A swinging arm presses a friction roller onto a rail to drive a camera dolly. From the roller's axis, the pivot lies 85 mm along the rail and 30 mm lower, in a flanged bush of 16 mm outside diameter; a coil spring of 14 mm outside diameter pushes down with 64 N, 60 mm the other way, on a seat 50 mm above the axis. The roller's 52 mm gear motor has a 28 mm boss, 4 mm high, and four M4 threads on a 42 mm circle at 45°. A fixed 8 mm pin, 50 mm toward the pivot at axis height, must limit the roller to 3 mm up or down. The rail pushes back with 135 N and pulls up to 75 N either way; 22 mm are free between roller and pivot bracket, save for the roller's 24 mm hub, which stands 9 mm into them. Sixty a year, on dry floors.

The arm is flat, with all its axes parallel, so I mill it from 12 mm 6061 plate in one clamping, apart from the spring's pin hole in the edge. That keeps the roller parallel to the pivot. The thickness fits the 22 mm gap and gives the bush a long seat.

The motor's boss sits in a reamed 28 mm hole. Its screw heads sink into recesses 4.5 mm deep on the side toward the roller. The roller's hub reaches 2 mm into the same 28 mm hole, with 2 mm free all round. Motor and bush enter from the other side, so the holes for boss and bush have their 0.5 mm chamfers there, cut with a hand countersink before the bush is pressed in; on the roller's side they would guide neither. The stop is a plain 11.2 mm hole round the fixed pin: 1.6 mm of play at 46 mm from the pivot lets the roller move 1.6 × 85 / 46 = 2.96 mm each way, just under the 3 mm allowed, and no extra stop is needed. An 11.5 mm hole would let it move 3.2 mm, 0.2 mm too far.

The spring stands on the arm's top edge, round a pin pressed 12 mm deep into an 8 mm hole, which leaves 2 mm of wall on either side. The outline joins motor, pivot and spring seat by straight flanks with 8 mm radii, which an ordinary end mill cuts.

The model, in build123d:

```python
"""Drive arm, lying on its roller side. The origin is on the roller's axis; x runs along the rail toward the pivot, y is up in the dolly,
and z runs toward the motor. So UP here means toward the motor, DOWN toward the roller, and FRONT down in the dolly."""

from dataclasses import dataclass
from math import cos, radians, sin
from build123d import *

UP = (0, 0, 1)
DOWN = (0, 0, -1)
FRONT = (0, -1, 0)
CLEAR = {3: 3.4, 4: 4.5, 5: 5.5, 6: 6.6, 8: 8.4, 10: 11}
EDGE = 0.5  # chamfer of the reamed holes, on the motor's side, where motor and bush enter
ARM_T = 12
ARM_PIVOT = 85
ARM_TAIL = -60
ARM_SEAT = 50
ARM_DROP = 30  # the pivot lies only 10 above the rail, so that the roller's pull hardly loads or unloads it
GUIDE_PIN_IN = 12
ARM_STOP_Y = 35
ARM_STOP_HOLE = 11.2  # round a fixed pin of 8, so that the roller can rise and drop just under 3
TRAVEL_MOTOR_D = 52
TRAVEL_BOSS = 28
TRAVEL_RING = 21
DIAGONAL = (45, 135, 225, 315)


@dataclass(frozen=True)
class Drilling:
    """A hole from its mouth along a way. A tapped one has its thread's diameter and depth."""
    at: tuple
    way: tuple
    d: float
    depth: float
    blind: bool = False
    pitch: float = 0
    ream: bool = False
    sink: float = 0
    recess: tuple = (0, 0)

    @property
    def core(self):
        """Diameter and depth of the drill that goes before a tap or a reamer."""
        if self.ream and self.d <= 20:
            return round(self.d - 0.2, 1), self.depth + 0.6 * self.blind
        return round(self.d - self.pitch + 0.01, 1), self.depth + 2 * self.pitch * self.blind

    @property
    def pointed(self):
        """A small blind hole ends in the drill's point."""
        return self.blind and self.d < 10 and not self.pitch


def spots(way, *points):
    return [(point, way) for point in points]


def polar(r, angle, z=0):
    return r * cos(radians(angle)), r * sin(radians(angle)), z


def ring(way, r, z, angles):
    return [(polar(r, angle, z), way) for angle in angles]


def drilled(d, depth, places, **more):
    return [Drilling(point, way, d, depth, **more) for point, way in places]


def reamed(d, depth, places, blind=False):
    return drilled(d, depth, places, blind=blind, ream=True, sink=d + 2 * EDGE)


HIGH = (Align.CENTER, Align.CENTER, Align.MAX)


def holes(table):
    """Cuts a table of holes, by their purpose, into the part that is being built."""
    for hole in (hole for row in table.values() for hole in row):
        with Locations(Plane(hole.at, z_dir=-Vector(hole.way))):
            Cylinder(hole.d / 2, hole.depth + (0 if hole.blind else 0.5), align=HIGH, mode=Mode.SUBTRACT)
            if hole.core[1] > hole.depth:
                Cylinder(hole.core[0] / 2, hole.core[1], align=HIGH, mode=Mode.SUBTRACT)
            if hole.pointed:
                with Locations((0, 0, -hole.core[1])):
                    Cone(0, hole.core[0] / 2, 0.3 * hole.core[0], align=HIGH, mode=Mode.SUBTRACT)
            if hole.recess[0]:
                Cylinder(hole.recess[0] / 2, hole.recess[1], align=HIGH, mode=Mode.SUBTRACT)
            if hole.sink:
                Cone(hole.d / 2, hole.sink / 2, (hole.sink - hole.d) / 2, align=HIGH, mode=Mode.SUBTRACT)


DRIVE_ARM_HOLES = {"boss": reamed(TRAVEL_BOSS, ARM_T, spots(DOWN, (0, 0, ARM_T))),
                   "bush": reamed(16, ARM_T, spots(DOWN, (ARM_PIVOT, -ARM_DROP, ARM_T))),
                   "motor": drilled(CLEAR[4], ARM_T, ring(UP, TRAVEL_RING, 0, DIAGONAL), recess=(8, 4.5)),
                   "stop": drilled(ARM_STOP_HOLE, ARM_T, spots(UP, (ARM_PIVOT - ARM_STOP_Y, 0, 0))),
                   "pin": drilled(8, GUIDE_PIN_IN, spots(FRONT, (ARM_TAIL, ARM_SEAT, ARM_T / 2)), blind=True)}

r, eye = TRAVEL_MOTOR_D / 2 + 2, 15
with BuildPart() as arm:
    with BuildSketch() as outline:
        Polygon((-r, -r), (ARM_PIVOT - eye, -ARM_DROP - eye), (ARM_PIVOT + eye, -ARM_DROP - eye), (ARM_PIVOT + eye, eye - ARM_DROP),
                (r, r), (-r, r), (ARM_TAIL + 14, ARM_SEAT), (ARM_TAIL - 16, ARM_SEAT), (ARM_TAIL - 16, 20), align=None)
        fillet(outline.vertices(), 8)
    extrude(amount=ARM_T)
    holes(DRIVE_ARM_HOLES)

result = arm.part
```
